- The last thing to touch a scrubbed floor: it holds back the water so that suction can take it up.
- It is clamped against the outside of a curved frame of radius 392, which spans about 30° either side of the middle. The frame's lower edge is 14 above the floor.
- A steel band presses on it from outside, from 15 to 31 above the floor.
- Six M4 bolts pass through at 23 above the floor, every 11° from −27.5° to 27.5°.
- The path to be wiped is 395 wide.
- Both blades of the squeegee together carry about 20 N.
- Smooth tiles, grit, mild detergent. It wears and is replaced. 2,000 a year for new machines, plus spares.

The blade must bend enough to lie along the floor, yet not fold under. Some 14 mm hang free below the frame. I take natural rubber 3 mm thick, for its wear and its spring. Stiffness goes with the cube of thickness, so a 1.5 mm strip would be eight times softer.

It is a plain strip 31 high and about 412 long, cut flat on a steel-rule die and bent round the frame as it is bolted on. That keeps a wearing part cheap. At an outer radius of 395 and 30° to each side it spans 395 mm.

The six holes are 4.5 across and symmetrical about the middle. A worn blade can therefore be turned back to front, which brings a fresh lower edge to the floor.

CAD program (build123d, mm):

```python
"""Rear blade."""

from build123d import *

CLEAR = {3: 3.4, 4: 4.5, 5: 5.5, 6: 6.6}
ARC_IN = 360
ARC_OUT = 392
ARC_HALF = 30
BLADE, BAND, BLADE_TOP, BLADE_BOLT_Z = 3, 1, 31, 23
BLADE_BOLTS = [-27.5 + 11 * k for k in range(6)]
Y = Vector(0, 1, 0)
Z = Vector(0, 0, 1)


def cut(*tools):
    add(list(tools), mode=Mode.SUBTRACT)


def rod(start, way, d, length, end_d=None):
    """A cylinder, or a cone that ends at end_d."""
    plane = Plane(Vector(start), z_dir=way)
    return Solid.make_cone(d / 2, end_d / 2, length, plane) if end_d else Solid.make_cylinder(d / 2, length, plane)


def drilled(blank, holes):
    """A blank with its holes, each (mouth, way in, diameter, depth)."""
    with BuildPart() as part:
        add(blank)
        for at, way, d, depth in holes:
            cut(rod(Vector(at) - way, way, d, depth + 1))
    return part.part


def swept_arc(section, half_angle):
    """A section (radius, z) swept round the squeegee's centre, to both sides of -y."""
    with BuildPart() as part:
        with BuildSketch(Plane.XZ.rotated((0, 0, -90 - half_angle))):
            Polygon(*section, align=None)
        revolve(axis=Axis.Z, revolution_arc=2 * half_angle)
    return part.part


def on_arc(radius, angle, z):
    """A place on the squeegee's arc whose z looks outward."""
    way = (-Y).rotate(Axis.Z, angle)
    return Plane(way * radius + Z * z, x_dir=Z.cross(way), z_dir=way).location


def blade_bolt_holes(radius, depth):
    return [(p.position, -Plane(p).z_dir, CLEAR[4], depth) for p in (on_arc(radius, a, BLADE_BOLT_Z) for a in BLADE_BOLTS)]


def curved_strip(radius, thickness, bottom):
    section = [(radius, bottom), (radius + thickness, bottom), (radius + thickness, BLADE_TOP), (radius, BLADE_TOP)]
    return drilled(swept_arc(section, ARC_HALF), blade_bolt_holes(radius + thickness, thickness + 1))


STRIPS = {"rear blade": (ARC_OUT, BLADE, 0), "rear band": (ARC_OUT + BLADE, BAND, 15),
          "front blade": (ARC_IN - BLADE, BLADE, 0), "front band": (ARC_IN - BLADE - BAND, BAND, 15)}

result = curved_strip(*STRIPS['rear blade'])
```
